Bare wire may not touch the iron of our small stepper motor. Design the insulator that goes into the stator from each end: two a motor, 2,000 a year.

Stator: 14 long. Eight poles 1.6 wide; slots bounded by an octagon 17.6 across flats outside and by pole shoes whose backs are 6.2 from the axis. Each coil is 33 turns of 0.15 wire, 0.85 thick, wound in place by a needle that passes between the shoes.

The end caps leave an octagon 18 across flats, 4 deep over one end of the stator and 5 over the other. At the deeper end a ring-shaped circuit board, 0.8 thick, must be held 3 mm above the iron, in one angular position.

The winding holds 0.5 A for hours and may reach 90 C.

One shape serves both ends, so one mould makes all 2,000. Liners reach 6.95 into every slot and cover yoke, pole and shoe. Two formers thus meet within 0.1 mm in the middle of the 14 mm stack.

The wall is 0.6 at the root, with 0.05 of play to the iron. Half a degree of draft on both faces thins it to about 0.48 at the tip. Gaps 1 mm wide between the shoes let the needle through.

Over the iron, 0.6 mm bridges carry the coil ends. A rim 1.9 high, 17.7 across flats, holds the wire in, since the coil stands about 1.5 high.

Four posts have 1.5 mm feet, 3 high, and 0.9 pins that pass the board. Their uneven spacing allows the board, right side up, one angle only on the former. The former itself fits the eight poles at eight angles, so before winding it must be turned with the widest gap between its posts, 135 degrees, toward the side where the motor's leads come out. The pins end flush with the board, so it is glued to the posts. At 3.8 the posts also fit under the shallower cap.

The material is PA6 in a heat-stabilised grade for 130 C.

The part in build123d (millimetres):

```python
"""Coil former. z = 0 lies on the stack's end. The liners cover yoke, pole and shoe in each slot, and meet those of the other former."""

import math
from build123d import *

MOTOR_W = 20
CAVITY_R = 2
POLES = 8
POLE_W = 1.6
SHOE_BACK = 6.2
YOKE_FLATS = 17.6
YOKE_R = 1.5
FORMER_WALL, FORMER_PLAY, FORMER_DRAFT = 0.6, 0.05, 0.5
RIM_FLATS, RIM_H, LINER_L, NEEDLE_WAY = 17.7, 1.9, 6.95, 1
POST_D, POST_FOOT_D, POST_FOOT_H, POST_OUT, POST_ANGLES = 0.9, 1.5, 3, 8.65, (22.5, 157.5, 247.5, 292.5)
BOARD_T = 0.8
LINED = FORMER_PLAY + FORMER_WALL  # from the iron to the room for the coil
ON_FACE = (Align.CENTER, Align.CENTER, Align.MIN)


def polar(radius, angle):
    return radius * math.cos(math.radians(angle)), radius * math.sin(math.radians(angle))


def octagon(flats, corner_r):
    with BuildSketch() as outline:
        RegularPolygon(flats / 2, POLES, major_radius=False, rotation=180 / POLES)
        fillet(outline.vertices(), corner_r)
    return outline.sketch


def shoe_backs(grown):
    with BuildSketch() as outline:
        RegularPolygon(SHOE_BACK + grown, POLES, major_radius=False, rotation=180 / POLES)
    return outline.sketch


def slot_rooms(inset):
    """What lies between yoke, poles and shoes, that far off the iron."""
    with BuildSketch() as rooms:
        add(octagon(YOKE_FLATS - 2 * inset, YOKE_R - inset))
        add(shoe_backs(inset), mode=Mode.SUBTRACT)
        with PolarLocations(0, POLES):
            Rectangle(MOTOR_W / 2, POLE_W + 2 * inset, align=(Align.MIN, Align.CENTER), mode=Mode.SUBTRACT)
    return rooms.sketch


def needle_ways():
    with BuildSketch() as ways:
        with PolarLocations((SHOE_BACK + LINED / 2) / math.cos(math.pi / POLES), POLES, 180 / POLES):
            Rectangle(2 * LINED, NEEDLE_WAY)
    return ways.sketch


with BuildPart() as former:
    extrude(slot_rooms(FORMER_PLAY), LINER_L, dir=(0, 0, -1), taper=FORMER_DRAFT)
    for room in (slot_rooms(LINED), needle_ways()):
        extrude(room, LINER_L, dir=(0, 0, -1), taper=-FORMER_DRAFT, mode=Mode.SUBTRACT)
    with BuildSketch():  # rim, and a cheek over each shoe
        add(octagon(RIM_FLATS, CAVITY_R))
        add(octagon(YOKE_FLATS - 2 * LINED, YOKE_R - LINED), mode=Mode.SUBTRACT)
        add(shoe_backs(LINED))
        add(shoe_backs(FORMER_PLAY), mode=Mode.SUBTRACT)
        add(needle_ways(), mode=Mode.SUBTRACT)
    extrude(amount=RIM_H)
    with BuildSketch():  # over the ends of the poles
        with PolarLocations(SHOE_BACK + FORMER_PLAY, POLES):
            Rectangle(RIM_FLATS / 2 - SHOE_BACK - FORMER_PLAY, POLE_W + 2 * LINED, align=(Align.MIN, Align.CENTER))
    extrude(amount=FORMER_WALL)
    with Locations(*[polar(POST_OUT, a) for a in POST_ANGLES]):  # they carry the board
        Cylinder(POST_FOOT_D / 2, POST_FOOT_H, align=ON_FACE)
        Cylinder(POST_D / 2, POST_FOOT_H + BOARD_T, align=ON_FACE)

result = former.part
```
